Link between shoulder and elbow of a six-axis arm; 1,200 a year. Datum: shoulder axis along y; elbow axis at z = 310.

- Barrels Ø120 (shoulder) and Ø110 (elbow) end at y = ±56, inside the arm.
- Hubs enter from outside, flanges seated at y = ±71: Ø90, flange Ø107, twelve M4 on Ø99 at the shoulder's +y end; Ø75, Ø92, Ø84 at the other three.
- Two motors, 60 square, 122 and 106 long, behind plates at y = 73, x = −8.5, z = 99.6 and 162.7; M4 at ±36.5, ±12.
- Harness holders at y = −80, x = −8.5: M3 pairs 34, 40, 28 apart at z = 58, 205, 246.
- M5 covers at y = ±82.
- M8 stop at (61, 63, 52), facing −y.
- The forearm's underside runs 6 below the elbow axis and folds 70° down. Rolled, its corners would reach the link up to 10° sooner; the controller limits the elbow there.

Peak torque 204 N m.

Both joints are held from two sides and the motors lie across, so the link becomes an H: two cheeks joined by a box from z = 62.5 to 199, with the motors inside it.

From solid it would start as over 9 litres of aluminium and end mostly as chips. A sand casting in A356 with one core gives the hollow box and 5 mm walls. The motors' room is then milled to 66 × 128 mm, so a shifted core can't foul them. This thins the box's top wall to 3.2 mm at the least, as drawn.

At 204 N m the cheek floors above the box, about 5 × 97 mm each, see 13 MPa.

The box's upper front corner is R28. A square corner would meet the folded forearm by about 5 mm; this one clears it by over 2. That holds for the forearm unrolled; rolled, it must stop up to 10° sooner.

The inner faces stand at y = ±57.5 round the hubs, 1.5 mm from the barrels, and at ±67.5 elsewhere. Each cheek is an open tray with a rim, which stiffens it and takes the cover. An ear on the +y cheek holds the stop screw.

CAD program (CadQuery, mm):

```python
"""Lower arm."""

import math
import cadquery as cq

LOWER_ARM = 310
LEAD, STOCK, DRAFT, WALL = 0.5, 2, 1.2, 5  # lead-in chamfer; machining stock, draft and wall of the castings
PITCH = {2.5: 0.45, 3: 0.5, 4: 0.7, 5: 0.8, 6: 1, 8: 1.25, 10: 1, 12: 1}  # 10 and 12 are fine threads
CORE = {2.5: 2.05, 3: 2.5, 4: 3.3, 5: 4.2, 6: 5, 8: 6.8, 10: 9, 12: 11}
TRUNK_PITCH = 34
LEADS_PITCH = 28
JUNCTION_PITCH = 40
SHOULDER_R = 60
ARM_BACK, ARM_FRONT, ARM_ELBOW_R, ARM_SHOULDER_R = -57, 40, 57, {1: 66, -1: 62}
BOSS_Y, CHEEK_Y, HUB_Y, TRAY_Y, RIM_Y = 57.5, 67.5, 71, 73, 82
BRIDGE_Z, BRIDGE_TOP, BRIDGE_R, BRIDGE_TOP_R, LEDGE_Y = 62.5, 199, 26, 20, 61
BRIDGE_FRONT_R, BRIDGE_ROOM_R = 28, 19  # the upper front corner, which the folded forearm clears as cast, and the core's other corners
ARM_SCREW_INSET = 6.5
EAR_X, EAR_Z, EAR_R, EAR_Y = 61, 52, 9, 63
CLAMP_Z, JUNCTION_Z, CLAMP_Y = (58, 246), 205, 80
ARM_MOTOR_X = -8.5
ARM_SLOT_X = 36.5
ARM_SLOT_Z = 12


class Joint:
    """Seal track and hub flange of one side of the shoulder or elbow."""

    def __init__(self, track, pcd, flange):
        self.track, self.pcd, self.flange = track, pcd, flange


LARGE, SMALL = Joint(90, 99, 107), Joint(75, 84, 92)


class Belt:
    """An HTD belt and the teeth of its two pulleys."""

    def __init__(self, pitch, length, motor, driven):
        self.pitch, self.length, self.motor, self.driven = pitch, length, motor, driven

    @property
    def centres(self):
        free = self.length - self.pitch * (self.motor + self.driven) / 2
        return (free + math.sqrt(free**2 - 2 * (self.pitch * (self.driven - self.motor) / math.pi) ** 2)) / 4


L_BELT = Belt(5, 305, 21, 21)
U_BELT = Belt(5, 390, 19, 19)
L_MOTOR_Z = math.sqrt(L_BELT.centres**2 - ARM_MOTOR_X**2)
U_MOTOR_Z = LOWER_ARM - math.sqrt(U_BELT.centres**2 - ARM_MOTOR_X**2)
ELBOW_R = 55


def side(s, y=0, x=0, z=0):
    """A place on side s of a link, y from its middle, looking outward."""
    return cq.Location(cq.Plane(origin=(x, s * y, z), xDir=(1, 0, 0), normal=(0, s, 0)))


def polar(r, angle):
    return r * math.cos(math.radians(angle)), r * math.sin(math.radians(angle))


def outline(points, y0, y1):
    """A solid from y0 to y1 through (x, z) or (x, z, corner radius)."""
    body = cq.Workplane("XZ", origin=(0, y1, 0)).polyline([p[:2] for p in points]).close().extrude(y1 - y0)
    for p in points:
        if len(p) > 2:
            corner = cq.selectors.NearestToPointSelector((p[0], (y0 + y1) / 2, p[1]))
            body = body.edges(corner).fillet(p[2])
    return body


def spun(points):
    """The solid of revolution about z through (radius, z)."""
    return cq.Workplane("XZ").polyline(points).close().revolve(360, (0, 0, 0), (0, 1, 0)).val()


def block(x0, x1, y0, y1, z0, z1):
    return cq.Workplane("XY", origin=(x0, y0, z0)).box(x1 - x0, y1 - y0, z1 - z0, centered=False)


def pocket(x, z, w, h, r, y0, y1):
    """A rounded rectangle (w, h, r) about (x, z), milled from y0 to y1."""
    return cq.Workplane("XY").box(w, y1 - y0, h).edges("|Y").fillet(r).translate((x, (y0 + y1) / 2, z))


def seat(at, top, joint):
    """A joint's stepped seat sunk from z = top. The seal track has a lead-in."""
    flange, track = (joint.flange + 1) / 2, joint.track / 2
    points = [(0, top), (flange, top), (flange, HUB_Y), (track + LEAD, HUB_Y), (track, HUB_Y - LEAD),
              (track, BOSS_Y - 1), (0, BOSS_Y - 1)]
    return cq.Workplane("XY").newObject([spun(points).moved(at)])


def drilled(at, d, depth):
    """Flat-ended holes, each sunk along -z of its place."""
    hole = cq.Workplane("XY").circle(d / 2).extrude(-depth).val()
    return cq.Workplane("XY").newObject([hole.moved(p) for p in at])


def tapped(at, m, engaged, above=0, point=140):
    """Blind threads for screws that go in so far."""
    thread = round(engaged + 1.6 * PITCH[m], 1)
    depth = round(thread + 1.7 * PITCH[m], 1)
    core = CORE[m] / 2
    hole = spun([(0, above), (m / 2, above), (m / 2, -thread), (core, -thread), (core, -depth),
                 (0, -depth - core / math.tan(math.radians(point / 2)))])
    return cq.Workplane("XY").newObject([hole.moved(p) for p in at])


def lean(length):
    """What the draft amounts to over a length."""
    return length * math.tan(math.radians(DRAFT))


ARM_JOINTS = {"L drive": (0, 1, LARGE), "L cable": (0, -1, SMALL), "U drive": (LOWER_ARM, 1, SMALL), "U cable": (LOWER_ARM, -1, SMALL)}
ARM_MID = (ARM_BACK + ARM_FRONT) / 2
BRIDGE_MID = (L_MOTOR_Z + U_MOTOR_Z) / 2
CHEEK_PLUGS = [(20, 243), (3, 222)]  # in the +y cheek's inner face
ARM_PADS = list(zip((*CLAMP_Z, JUNCTION_Z), (TRUNK_PITCH, LEADS_PITCH, JUNCTION_PITCH)))


def blend(r, x, fillet):
    """The ends of a fillet between an upright edge at x and a circle round the origin: on the edge, on the circle."""
    cx = x + math.copysign(fillet, x)
    cz = math.sqrt((r + fillet) ** 2 - cx**2)
    k = r / (r + fillet)
    return (x, cz), (k * cx, k * cz)


def arm_outline(s, y, inset=0):
    """The outline of the cheek on side s, drawn y from the middle."""
    r, e, back, ahead = ARM_SHOULDER_R[s] - inset, ARM_ELBOW_R - inset, ARM_BACK + inset, ARM_FRONT - inset
    front_low, shoulder_front = blend(r, ahead, 45 + inset)
    front_high, elbow_front = [(x, LOWER_ARM - z) for x, z in blend(e, ahead, 45 + inset)]
    back_low, shoulder_back = blend(r, back, 120 + inset)
    return (
        cq.Workplane("XZ", origin=(0, s * y, 0))
        .moveTo(*front_low)
        .lineTo(*front_high)
        .tangentArcPoint(elbow_front, relative=False)
        .tangentArcPoint((back, LOWER_ARM), relative=False)
        .lineTo(*back_low)
        .tangentArcPoint(shoulder_back, relative=False)
        .tangentArcPoint(shoulder_front, relative=False)
        .tangentArcPoint(front_low, relative=False)
        .close()
    )


def arm_screws(s, y):
    """Cover screws on side s, y from the middle."""
    r, e = ARM_SHOULDER_R[s] - ARM_SCREW_INSET, ARM_ELBOW_R - ARM_SCREW_INSET
    spots = [polar(r, a) for a in (24, -82, 183)] + [(polar(e, a)[0], LOWER_ARM + polar(e, a)[1]) for a in (3, 135)]
    spots += [(ARM_FRONT - ARM_SCREW_INSET, z) for z in (BRIDGE_MID, 234)] + [(ARM_BACK + ARM_SCREW_INSET, z) for z in (56, BRIDGE_MID, 234)]
    return [side(s, y, x, z) for x, z in spots]


def hub_screws(s, z, joint):
    spots = [polar(joint.pcd / 2, 15 + 30 * k) for k in range(12)]
    return [side(s, HUB_Y, x, z + dz) for x, dz in spots]


def arm_plate_screws(z):
    return [side(1, TRAY_Y, ARM_MOTOR_X + i * ARM_SLOT_X, z + j * ARM_SLOT_Z) for i, j in ((1, 1), (-1, 1), (-1, -1), (1, -1))]


def between(half, z0, z1):
    """The drafted gap between two faces that look at each other across the arm."""
    wide = half + lean(80)
    return (
        cq.Workplane("XY", origin=(0, 0, z0))
        .polyline([(0, -half), (80, -wide), (80, wide), (0, half), (-80, wide), (-80, -wide)])
        .close()
        .extrude(z1 - z0)
    )


def lower_arm_skin():
    height = RIM_Y + STOCK - CHEEK_Y + 1
    cheeks = (
        arm_outline(1, CHEEK_Y - 1).extrude(-height)
        .union(arm_outline(-1, CHEEK_Y - 1).extrude(height))
        .cut(between(CHEEK_Y, -80, LOWER_ARM + 80))
    )
    bosses = (
        cq.Workplane("XZ").circle(SHOULDER_R).extrude(TRAY_Y, both=True)
        .union(cq.Workplane("XZ", origin=(0, 0, LOWER_ARM)).circle(ELBOW_R).extrude(TRAY_Y, both=True))
        .union(block(-24, 24, -TRAY_Y, TRAY_Y, SHOULDER_R - 10, BRIDGE_Z + 4))
        .cut(between(BOSS_Y, -80, LOWER_ARM + 80))
    )
    bridge = outline([(0, BRIDGE_Z), (ARM_FRONT, BRIDGE_Z + lean(ARM_FRONT), BRIDGE_R), (ARM_FRONT, BRIDGE_TOP - lean(ARM_FRONT), BRIDGE_FRONT_R),
                      (0, BRIDGE_TOP), (ARM_BACK, BRIDGE_TOP + lean(ARM_BACK), BRIDGE_TOP_R), (ARM_BACK, BRIDGE_Z - lean(ARM_BACK), BRIDGE_R)],
                     -TRAY_Y, TRAY_Y)
    # the ear that carries the shoulder's stop screw
    ear = (
        cq.Workplane("YZ", origin=(0, (EAR_Y + RIM_Y) / 2 - 2, EAR_Z - 1))
        .rect(RIM_Y - EAR_Y + 1, 2 * EAR_R + 3)
        .extrude(EAR_X + EAR_R, taper=DRAFT)
        .faces(">X").edges("|Y").fillet(EAR_R - 1)
    )
    return cheeks.union(bosses).union(bridge).union(ear)


def lower_arm_room():
    top = RIM_Y + 2 * STOCK
    trays = [
        arm_outline(s, TRAY_Y, WALL).extrude(-s * (top - TRAY_Y))
        .cut(drilled(arm_screws(s, top), 2 * ARM_SCREW_INSET + 1, top - TRAY_Y + 1))
        for s in (1, -1)
    ]
    room = trays[0].union(trays[1])
    for z, pitch in ARM_PADS:
        room = room.cut(
            cq.Workplane("XZ", origin=(ARM_MID, -HUB_Y, z)).slot2D(pitch + 12, 13).extrude(CLAMP_Y - HUB_Y + STOCK)
        )
    room = room.cut(block(ARM_BACK, ARM_FRONT, TRAY_Y - 1, TRAY_Y + STOCK, L_MOTOR_Z - 32, U_MOTOR_Z + 32))
    high = BRIDGE_TOP - BRIDGE_Z - 2 * WALL
    back, ahead, low, top = ARM_BACK + WALL, ARM_FRONT - WALL, BRIDGE_Z + WALL, BRIDGE_TOP - WALL
    hollow = outline([(back, low, BRIDGE_ROOM_R), (ahead, low, BRIDGE_ROOM_R), (ahead, top, BRIDGE_FRONT_R - WALL), (back, top, BRIDGE_ROOM_R)],
                     -CHEEK_Y, LEDGE_Y)
    window = pocket(ARM_MOTOR_X, (BRIDGE_Z + BRIDGE_TOP) / 2, 64, high - 0.4, 4, -RIM_Y, RIM_Y)
    return room.union(hollow).union(window)


LOWER_ARM_CUTS = [
    pocket(0, LOWER_ARM / 2 - 4, 150, 450, 5, RIM_Y, RIM_Y + 6),
    pocket(0, LOWER_ARM / 2 - 4, 150, 450, 5, -RIM_Y - 6, -RIM_Y),
    *[seat(side(s, z=z), RIM_Y, joint) for z, s, joint in ARM_JOINTS.values()],
    *[tapped(hub_screws(s, z, joint), 4, 6) for z, s, joint in ARM_JOINTS.values()],
    *[tapped(arm_screws(s, RIM_Y), 5, 6) for s in (1, -1)],
    drilled([arm_screws(1, RIM_Y)[6]], CORE[5], RIM_Y - CHEEK_Y),  # this cover screw's hole comes out beside the plugs
    drilled([side(1, TRAY_Y, x, z) for x, z in CHEEK_PLUGS], 5, TRAY_Y - CHEEK_Y),
    *[pocket(ARM_MOTOR_X, z, 85, 46, 5, TRAY_Y, RIM_Y) for z in (L_MOTOR_Z, U_MOTOR_Z)],
    pocket(ARM_MOTOR_X, BRIDGE_MID, 66, 128, 5, TRAY_Y, RIM_Y),
    pocket(ARM_MOTOR_X, BRIDGE_MID, 66, 128, 10.5, -25, TRAY_Y),  # room for the motors, wherever the core has lain
    *[tapped(arm_plate_screws(z), 4, 7) for z in (L_MOTOR_Z, U_MOTOR_Z)],
    *[pocket(ARM_MID, z, pitch + 18, 18, 8, -CLAMP_Y - STOCK - 1, -CLAMP_Y) for z, pitch in ARM_PADS],
    *[tapped([side(-1, CLAMP_Y, ARM_MID + i * pitch / 2, z) for i in (1, -1)], 3, 5) for z, pitch in ARM_PADS],
    # the stop screw's spot face and thread
    drilled([side(1, EAR_Y, EAR_X, EAR_Z)], 14, 3),
    drilled([side(1, RIM_Y, EAR_X, EAR_Z)], 8, RIM_Y - EAR_Y + 1.5),
    # three threads for the zeroing gauge, round the -y cheek's elbow end
    tapped([cq.Location((0, 0, LOWER_ARM), (0, 1, 0), a)
            * cq.Location(cq.Plane(origin=(ARM_ELBOW_R, -74, 0), xDir=(0, 1, 0), normal=(1, 0, 0)))
            for a in (4, 18, 32)], 3, 3, above=1),
]


def make_lower_arm():
    arm = lower_arm_skin().cut(lower_arm_room())
    for feature in LOWER_ARM_CUTS:
        arm = arm.cut(feature)
    return arm


result = make_lower_arm()
```
